A pick-up roller hangs between two swinging arms, so that it can ride over a 30 mm cube. Design the left arm. Places are from its pivot, rearward and up; widths run outward from the arm's inner face.

- Pivot: a fixed pin of 5.97 mm, from the inner face to a side plate 18 mm outward.
- Roller: axis 32.7 back, 35.1 down, in a 6 x 13 x 5 bearing that starts at the inner face. A gear of 27.7 mm radius turns 3 mm inboard.
- The roller's axis must rise to 15 mm below the pivot or higher.
- Lower stop: a flat rest 27.8 down, 51 to 61 back, 8 to 18 outward.
- Upper stop: a rail's underside 18.5 up, 6 to 18 outward.
- A tie rod's M3 screw: 56.3 back, 14.0 down.
- A fixed M3 screw crosses at 7 back, 7 down. It only backs up the lower stop.
- Load: 15 N upward at the roller. One a year.

One peg can serve both stops. Placed 60.5 mm from the pivot and 9 mm thick, it lies on the rest and meets the rail after 36 degrees, with the roller's axis then 9 mm below the pivot.

The arm is a PETG print, 3.6 mm thick, laid flat with its bosses up. The peg therefore stands across the layers, but 12 N at its end gives it only 12 x 11.4 / 71.6 mm³ = 1.9 MPa.

Round the roller the plate is a disc of 28 mm radius. It reaches just past the gear's teeth, so a cube beside the gear meets a smooth edge.

The pivot boss is 17.6 mm long and leaves 0.4 mm to the side plate. Its bore is reamed to 6.3 mm, so the arm swings freely and tilts by about one degree at most. The bearing's seat is bored to 12.95 mm for a light press, with a lip behind the outer ring. An open notch in the arm's front edge clears the fixed screw by 0.4 mm, and the arm swings up and away from it.

CAD program (CadQuery, mm):

```python
"""Left roller arm."""

from math import asin, atan2, cos, degrees, hypot, radians, sin
import cadquery as cq

M3_CLEAR = 3.4
ROLLER_BEARING = (6, 13, 5, 8.2)
PRINT_GRIP = 0.05
HALF = 75
BLOCK_Z = 101
PIVOT, STOP_AT = (30, 76.5), (37, 69.5)
MODULE = 4
GEAR_TEETH = 12
ARM_LENGTH, ARM_ANGLE = MODULE * GEAR_TEETH, -47
ARM_SWING = 36  # lifts gears and arms 39 above the floor, over a cube that passes under them
ARM_X, ARM_T, ARM_R, ARM_EYE = 57, 3.6, 28, 6
PIVOT_BORE = 6.3
PIVOT_BOSS_D = 10
ARM_PLAY = 0.4
TAIL_LENGTH = 58
TAIL_REST = -14
PEG_REACH, PEG_D, PEG_L = 60.5, 9, 15
BEARING_BOSS_D, BEARING_LIP = 20, 1.5
BLOCK_W = 12
COVER_Z = BLOCK_Z + BLOCK_W / 2


def polar(r, angle, about=(0, 0)):
    return (about[0] + r * cos(radians(angle)), about[1] + r * sin(radians(angle)))


def less(p, q):
    return (p[0] - q[0], p[1] - q[1])


def heading(p, q):
    return degrees(atan2(q[1] - p[1], q[0] - p[0]))


ROLLER = polar(ARM_LENGTH, ARM_ANGLE, PIVOT)
ARM_TAIL = polar(TAIL_LENGTH, TAIL_REST, PIVOT)
ARM_PEG = polar(PEG_REACH, degrees(asin((COVER_Z - BLOCK_W - PEG_D / 2 - PIVOT[1]) / PEG_REACH)) - ARM_SWING, PIVOT)


def turned(*corners):
    """A round piece about Z, from corners (radius, z)."""
    return cq.Workplane("XZ").polyline(corners).close().revolve(360, (0, 0), (0, 1))


roller, tail, peg, stop = [less(at, PIVOT) for at in (ROLLER, ARM_TAIL, ARM_PEG, STOP_AT)]
stop_r, stop_angle = hypot(*stop), heading((0, 0), stop)
seat, width = ROLLER_BEARING[1] - PRINT_GRIP, ROLLER_BEARING[2]

plate = (
    cq.Workplane("XY")
    .moveTo(*polar(ARM_EYE, stop_angle))
    .lineTo(*stop)
    .lineTo(*polar(ARM_R, 175, roller))
    .threePointArc(polar(ARM_R, -90, roller), polar(ARM_R, -4, roller))
    .lineTo(*polar(ARM_EYE, -4, tail))
    .threePointArc(polar(ARM_EYE, 36, tail), polar(ARM_EYE, TAIL_REST + 90, tail))
    .lineTo(*polar(ARM_EYE, TAIL_REST + 90))
    .threePointArc(polar(ARM_EYE, 195), polar(ARM_EYE, stop_angle))
    .close()
    .extrude(ARM_T)
)

# the long screw runs free here, and only backs up the lower stop
notch_r, notch_end = 3 / 2 + ARM_PLAY, stop_angle - 60
notch = (
    cq.Workplane("XY")
    .moveTo(*polar(stop_r + notch_r, stop_angle))
    .threePointArc(polar(stop_r + notch_r, stop_angle - 30), polar(stop_r + notch_r, notch_end))
    .threePointArc(polar(notch_r, notch_end - 90, polar(stop_r, notch_end)), polar(stop_r - notch_r, notch_end))
    .threePointArc(polar(stop_r - notch_r, stop_angle - 30), polar(stop_r - notch_r, stop_angle))
    .threePointArc(polar(notch_r, stop_angle + 90, stop), polar(stop_r + notch_r, stop_angle))
    .close()
    .extrude(ARM_T)
)

arm = plate.cut(notch)
for place, d, length in (
    ((0, 0), PIVOT_BOSS_D, HALF - ARM_PLAY - ARM_X),
    (peg, PEG_D, PEG_L),  # lies on the bin's rest, and meets the cover rail at the top of the swing
    (roller, BEARING_BOSS_D, width + BEARING_LIP),
):
    arm = arm.union(cq.Workplane("XY").moveTo(*place).circle(d / 2).extrude(length))

pocket = turned((0, 0), (seat / 2 + 0.4, 0), (seat / 2, 0.4), (seat / 2, width), (seat / 2 - 1, width + 1), (seat / 2 - 1, width + BEARING_LIP), (0, width + BEARING_LIP))
arm = arm.cut(pocket.translate((*roller, 0)))
for place, d in (((0, 0), PIVOT_BORE), (tail, M3_CLEAR)):
    arm = arm.cut(cq.Workplane("XY").moveTo(*place).circle(d / 2).extrude(HALF))

result = arm
```
